A hand clamp holds a glass ball joint shut against gas pressure. Two levers turn on a common pin, and a nut behind it pushes their handles apart. This is the lever under the socket.

Datum: the joint's centre; y toward the fork's open side, z up.

- Socket pad: soft, 38 mm across, lying on a face at z -15; its lip lines an opening 23 mm wide. The glass tube enters from the side.
- Pivot: a 4 mm pin along x at y -21, z -5.8. The upper lever, 33.4 mm wide there, fits inside this one.
- Stud: M4, upright, at y -48.
- Gas: 170 N at the joint, so 170 × 21 / 27 = 132 N at the stud.
- Misuse: 0.3 N m on the nut, about 0.3 / (0.2 × 0.004) = 375 N at the stud.
- Room: y no further than -95.
- Fuel drips; bare hands.
- 400 a year.

An overtightened nut, not the gas, decides the material. The handle is 20 mm wide and 2 mm thick, so 375 N at 22.5 mm from the ears' edge gives 375 × 22.5 / (20 × 2² / 6) = 630 MPa. Soft stainless steel would bend. Grade 420, hardened to 45 HRC, yields near 1150 MPa and resists the drips.

The lever is laser cut and bent from 2 mm sheet, hardened, and tumbled to take off sharp edges.

Its fork is 38 mm across with a 23 mm opening, and slides over the tube from the side. The two ears are folded up to the pin. They stand 34 mm apart inside, which leaves 0.3 mm on each side of the upper lever.

At the ears' roots the edges are rounded by 1.5 mm, because hardened steel cracks from sharp corners.

The handle runs to y -70, which leaves 22 mm behind the stud for the fingers.

The model, in CadQuery:

```python
"""Lower jaw."""

import cadquery as cq

JAW_W = 38
JAW_MOUTH = 23
JAW_L = 70
JAW_T, JAW_BEND = 2, 3  # hardened, they yield at 1150 MPa; the gas bends them to 230, and 0.3 N m on the nut to 640
JAW_LOW, JAW_HIGH = -15, 3.4  # inner faces of the jaws
JAW_PIVOT, JAW_STUD, EAR_SPAN = 21, 48, 38
JAW_TIP = 11
JAW_HANDLE_W = 20
JAW_CORNER = 4
EAR_D = 9
EAR_HOLE = 4.2
EAR_ROOT = 1.5
STUD_HOLE = 4.2


def fork(reach, mouth=JAW_MOUTH):
    """Plate of a jaw: open toward +y, with its tail toward -y."""
    tail = (
        cq.Workplane("XY")
        .center(0, -reach / 2)
        .rect(JAW_HANDLE_W, reach)
        .extrude(-JAW_T)
        .edges("|Z")
        .fillet(JAW_CORNER)
    )
    opening = (
        cq.Workplane("XY")
        .circle(mouth / 2)
        .extrude(-JAW_T)
        .union(cq.Workplane("XY").center(0, JAW_W / 2).rect(mouth, JAW_W).extrude(-JAW_T))
    )
    beyond_tip = cq.Workplane("XY").center(0, JAW_TIP + JAW_W / 2).rect(JAW_W, JAW_W).extrude(-JAW_T)
    return cq.Workplane("XY").circle(JAW_W / 2).extrude(-JAW_T).union(tail).cut(opening).cut(beyond_tip)


def jaw(ear_span):
    """Forked lever with two ears; z = 0 is its inner face, and the ears rise from it."""
    x, pivot = ear_span / 2, (JAW_HIGH - JAW_LOW) / 2
    inside = (
        cq.Workplane("XY", origin=(0, -JAW_PIVOT, 0))
        .box(ear_span - 2 * JAW_T, EAR_D, pivot, centered=(True, True, False))
        .edges("|Y and <Z")
        .fillet(JAW_BEND)
    )
    strap = (
        cq.Workplane("XY", origin=(0, -JAW_PIVOT, -JAW_T))
        .box(ear_span, EAR_D, pivot + JAW_T, centered=(True, True, False))
        .edges("|Y and <Z")
        .fillet(JAW_BEND + JAW_T)
        .cut(inside)
    )
    lever = fork(JAW_L).union(strap)
    for start in (-x, x - JAW_T):
        lever = lever.union(
            cq.Workplane("YZ", origin=(start, -JAW_PIVOT, pivot)).circle(EAR_D / 2).extrude(JAW_T)
        )
    lever = lever.cut(
        cq.Workplane("YZ", origin=(0, -JAW_PIVOT, pivot)).circle(EAR_HOLE / 2).extrude(x, both=True)
    )
    for s in (-1, 1):  # no sharp corner is left at an ear's root
        lever = lever.cut(
            cq.Workplane("XY")
            .center(s * JAW_HANDLE_W / 2, EAR_D / 2 + EAR_ROOT - JAW_PIVOT)
            .circle(EAR_ROOT)
            .extrude(-JAW_T)
        )
        root = (s * JAW_HANDLE_W / 2, -JAW_PIVOT - EAR_D / 2, -JAW_T / 2)
        lever = lever.edges("|Z").edges(cq.selectors.NearestToPointSelector(root)).fillet(EAR_ROOT)
    return lever


result = jaw(EAR_SPAN).cut(
    cq.Workplane("XY").center(0, -JAW_STUD).circle(STUD_HOLE / 2).extrude(-JAW_T)
)
```
